Please design the turning shell of a robot's wheel drive. It carries the road wheel and is driven by an internal ring gear. Heights in mm from its underside.

- Bearing outer ring: 63.5 across, 0 to 6.35. It turns under the load and must not creep.
- Road wheel: bore 65, six M3 bolts on a 73 circle, seated at 8.
- Planet wheels sweep 59.2 across, from 6.85 to 10.85.
- Steel ring gear: 11.5 to 17, flush with the top. Pilot 48; press band 48.38, from 14.2 to 15.5; above it 48.25, with six 2.9 ears on a 48 circle.
- Cover: four M3 on a 53 circle, entering 5 from the top.
- A fixed flange, 60 across, lies 0.5 below.

It transmits 3.6 N m and takes 200 N radially at height 8. Dusty halls, up to 35 °C. We need 800 a year.

The wheel's bore and the planets' sweep leave 2.9 mm of radius. I give 0.6 mm to clearance and 2.3 mm to the wall, with a 60.4 mm cavity inside a 65 mm collar. That thin wall and the 200 N ask for 7075-T6, turned from bar, with both seats bored in one chucking.

The bearing seat is 63.45 mm, a shrink fit of 0.05 mm. Aluminium outgrows steel here by about 0.0007 mm/K, so heat loosens it. Six bosses therefore take M3 screws from below on a 68 mm circle, where wide heads overlap the ring and still pass outside the fixed flange.

The ring gear's seat is 48.3 mm and only 3.7 mm deep, so that it grips just the lowest 1 mm of the press band. Milled pockets with 0.2 mm of play key the ears. Six lugs, 10 mm wide and 8 mm thick, take the wheel's bolts, with 2 mm fillets at their roots.

CAD program (CadQuery, mm):

```python
"""Housing."""

import math
import cadquery as cq

RING_ANGLE = 90  # from a lug to the pocket of an ear
LEAD_IN = 0.3
EDGE_BREAK = 0.2
MAIN_D = 63.5
MAIN_W = 6.35
MAIN_PRESS = 0.05
MAIN_SEAT_D = MAIN_D - MAIN_PRESS  # as deep as the batch's rings are wide, so that the heads lie flat on boss and ring
BODY_D, BODY_H = 68.5, 8
COLLAR_D, COLLAR_TOP, COLLAR_CHAMFER = 65, 13.5, 1
HUB_D, HUB_TOP = 58, 17
LUGS, LUG_D, LUG_W, LUG_CHAMFER = 6, 80, 10, 1.2
LUG_PCD, LUG_HOLE_D = 73, 3.3  # M3 bolts of the road wheel
BOSS_PCD, BOSS_D, BOSS_ANGLE = 68, 5.5, 30
ROOT_FILLET = 2
HUB_HOLES, HUB_PCD, HUB_HOLE_ANGLE = 4, 53, 15  # M3 for the cover, whose screws may enter 5
CAVITY_D, CAVITY_TOP = 60.4, 11.5  # hub and housing are one piece over this cavity
EAR_PLAY = 0.2  # in their pockets, as the hardened ears aren't ground
RING_D = 48.5
RING_SEAT_D, RING_SEAT_H = 48.3, 3.7  # the bore above is wider
EARS, EAR_PCD, EAR_D = 6, 48, 2.9
EAR_FILLET = 0.8  # rounds the corners beside the pockets, clear of the fillets at the roots of the ring gear's ears
EAR_H = 1.5  # the ears rest on the floors of their pockets
M3 = (3, 0.5)
CLAMP_THREAD_L = 5.8
TAP_ROOM = 2  # pitches of core hole under a blind thread


def revolved(points):
    """A solid about the z axis, from the points (radius, z) of half its section."""
    return cq.Workplane("XZ").polyline(points).close().revolve(360, (0, 0, 0), (0, 1, 0))


def corner_at(radius):
    """Picks the corners of a sketch that lie on a circle about its origin, less the circle's own seam."""
    return lambda v: abs(math.hypot(v.X, v.Y) - radius) < 1e-4 and abs(v.Y) > 1e-4


def eared_sketch(diameter, ear):
    """The ring gear's keyed outline, with an ear on x."""
    return (
        cq.Sketch()
        .circle(diameter / 2)
        .parray(EAR_PCD / 2, 0, 360, EARS)
        .circle(ear / 2)
        .reset()
        .clean()
        .vertices()
        .filter(corner_at(diameter / 2))
        .fillet(EAR_FILLET)
        .reset()
    )


def body_sketch():
    """The housing's outline, with its lugs and screw bosses."""
    return (
        cq.Sketch()
        .circle(BODY_D / 2)
        .parray(LUG_D / 2, 0, 360, LUGS)
        .rect(LUG_D, LUG_W)
        .reset()
        .circle(LUG_D / 2, mode="i")
        .clean()
        .vertices()
        .filter(corner_at(LUG_D / 2))
        .chamfer(LUG_CHAMFER)
        .reset()
        .parray(BOSS_PCD / 2, BOSS_ANGLE, 360, LUGS)
        .circle(BOSS_D / 2)
        .reset()
        .clean()
        .vertices()
        .filter(corner_at(BODY_D / 2))
        .fillet(ROOT_FILLET)
        .reset()
    )


crown = revolved([
    (0, BODY_H), (COLLAR_D / 2, BODY_H), (COLLAR_D / 2, COLLAR_TOP - COLLAR_CHAMFER),
    (COLLAR_D / 2 - COLLAR_CHAMFER, COLLAR_TOP), (HUB_D / 2, COLLAR_TOP), (HUB_D / 2, HUB_TOP - EDGE_BREAK),
    (HUB_D / 2 - EDGE_BREAK, HUB_TOP), (0, HUB_TOP)])
bores = revolved([
    (0, 0), (MAIN_SEAT_D / 2 + LEAD_IN, 0), (MAIN_SEAT_D / 2, LEAD_IN), (MAIN_SEAT_D / 2, MAIN_W), (CAVITY_D / 2, MAIN_W),
    (CAVITY_D / 2, CAVITY_TOP), (RING_SEAT_D / 2, CAVITY_TOP), (RING_SEAT_D / 2, CAVITY_TOP + RING_SEAT_H),
    (RING_D / 2, CAVITY_TOP + RING_SEAT_H + LEAD_IN), (RING_D / 2, HUB_TOP), (0, HUB_TOP)])
pockets = (
    cq.Workplane("XY", origin=(0, 0, HUB_TOP))
    .placeSketch(eared_sketch(RING_D, EAR_D + EAR_PLAY))
    .extrude(-EAR_H)
    .rotate((0, 0, 0), (0, 0, 1), RING_ANGLE)
)

bottom = cq.Workplane("XY")
top = cq.Workplane("XY", origin=(0, 0, HUB_TOP))
housing = (
    cq.Workplane("XY")
    .placeSketch(body_sketch())
    .extrude(BODY_H)
    .union(crown)
    .cut(bores)
    .cut(pockets)
)
housing = (
    housing.newObject(housing.faces(">Z").val().innerWires()[0].Edges())
    .chamfer(LEAD_IN)
    .copyWorkplane(bottom)
    .polarArray(LUG_PCD / 2, 0, 360, LUGS)
    .circle(LUG_HOLE_D / 2)
    .cutBlind(BODY_H)
)

# tapped holes, with the core holes that run on over them
diameter, pitch = M3
housing = (
    housing.copyWorkplane(bottom)
    .polarArray(BOSS_PCD / 2, BOSS_ANGLE, 360, LUGS)
    .circle(diameter / 2)
    .cutBlind(CLAMP_THREAD_L)
    .copyWorkplane(bottom)
    .polarArray(BOSS_PCD / 2, BOSS_ANGLE, 360, LUGS)
    .circle((diameter - pitch) / 2)
    .cutBlind(CLAMP_THREAD_L + TAP_ROOM * pitch)
    .copyWorkplane(top)
    .polarArray(HUB_PCD / 2, HUB_HOLE_ANGLE, 360, HUB_HOLES)
    .hole(diameter, HUB_TOP - CAVITY_TOP)
)

result = housing
```
